A toy dinosaur's lower jaw needs a row of teeth that closes its trough and holds a touch switch down in the chin. From the jaw pivot (x forward, z down, mm), two screw posts for 2.2 mm screws stand at x 40 and 62 with their tops at z 10.2; the back of the switch, 6 mm square, lies at z 16.6 round x 51, and its two 0.8 mm leads come from the rear and end at the middle of that back. The trough is about 34 mm wide inside at x 35 and narrows toward x 78. With the mouth shut, upper teeth at x 41, 49, 57, 65 and 73 reach down to z 6.3, their rows 15 mm from the middle at x 41 and 7 at x 73. Children put fingers in this mouth. One a toy, 50,000 a year.

Teeth, floor of the mouth and switch holder can be one plate, screwed on after the switch is in. Plasticised PVC gives more than ABS, which suits points that meet fingers; rigid PVC is as stiff as ABS or stiffer, and does not. The order must name a half-hard grade of about 300 MPa, free of the phthalates barred from toys and made with a polymeric plasticiser: the common liquid ones migrate into the ABS of the jaw and can crack its screw posts. Between its screws, 22 mm apart, the plate then yields about 0.1 mm to the 1.6 N that work the switch: 1.6 × 12.7² × 9.3² / (3 × 300 × 11.7 × 22). A much softer grade would not back it.

The plate is 1.8 mm thick, lies on the two posts and follows the narrowing jaw from 31 mm wide to 6. Two 2.5 mm holes pass the screws.

Ten teeth stand on it in two rows, 5 mm high, tapering from 3.6 mm to 1 mm. Their tips reach z 3.4, above the tips of the upper teeth, so they must miss these. They stand at x 37, 45, 53, 61 and 69, half a pitch off, and nearer the middle.

Under the plate a 2.4 mm peg at x 52.7, just ahead of the leads, runs down to z 16.55, within 0.05 mm of the switch's back. A press on the chin then works the plunger instead of pushing the switch out of its pocket.

The part in CadQuery (millimetres):

```python
"""Lower teeth: x forward from the jaw pivot, z up from the plate's upper face, which lies 8.4 below the pivot."""

import math
import cadquery as cq

THIN = 1.8
TIGHT = 0.05
SMALL = dict(clear=2.5)  # tapping screw 2.2


def mirrored(points):
    """An outline that is symmetric about the x axis, from its upper side."""
    return [*points, *((x, -y) for x, y in reversed(points) if y)]


LIP = [(37, 18.6), (55, 15.5), (72, 10.5), (79, 7.5)]  # half widths of the mouth
TOOTH_PITCH = 8
TACT_H = 3.5


def tooth_row(first, inset):
    spots = [(x, LIP[0][1] - inset - (x - LIP[0][0]) * 0.25) for x in range(first, 75, TOOTH_PITCH)]
    return [(x, side * y) for x, y in spots for side in (-1, 1)]


TONGUE_Z, TONGUE_SCREWS, CHIN_SWITCH, CHIN_FLOOR = 8.4, (40, 62), 51, 20.1
TOOTH_H = 5

corners = mirrored([(76, 3), (71, 6.6), (55, 11.6), (34, 15.6)])
outline = cq.Sketch().polygon([*corners, corners[0]]).vertices().fillet(2)
chin_z = TONGUE_Z + TACT_H - CHIN_FLOOR + TIGHT

plate = (
    cq.Workplane("XY", origin=(0, 0, -THIN))
    .placeSketch(outline)
    .extrude(THIN, taper=1)
    # teeth
    .faces(">Z")
    .workplane(origin=(0, 0, 0))
    .pushPoints(tooth_row(37, 5.4))
    .circle(3.6 / 2)
    .extrude(TOOTH_H, taper=math.degrees(math.atan(1.3 / TOOTH_H)))
    # backs the chin switch
    .faces("<Z")
    .workplane(origin=(CHIN_SWITCH + 1.7, 0, -THIN))
    .circle(2.4 / 2)
    .extrude(-THIN - chin_z, taper=0.6)
    # tongue screws
    .copyWorkplane(cq.Workplane("XY"))
    .pushPoints([(x, 0) for x in TONGUE_SCREWS])
    .hole(SMALL["clear"])
)

result = plate
```
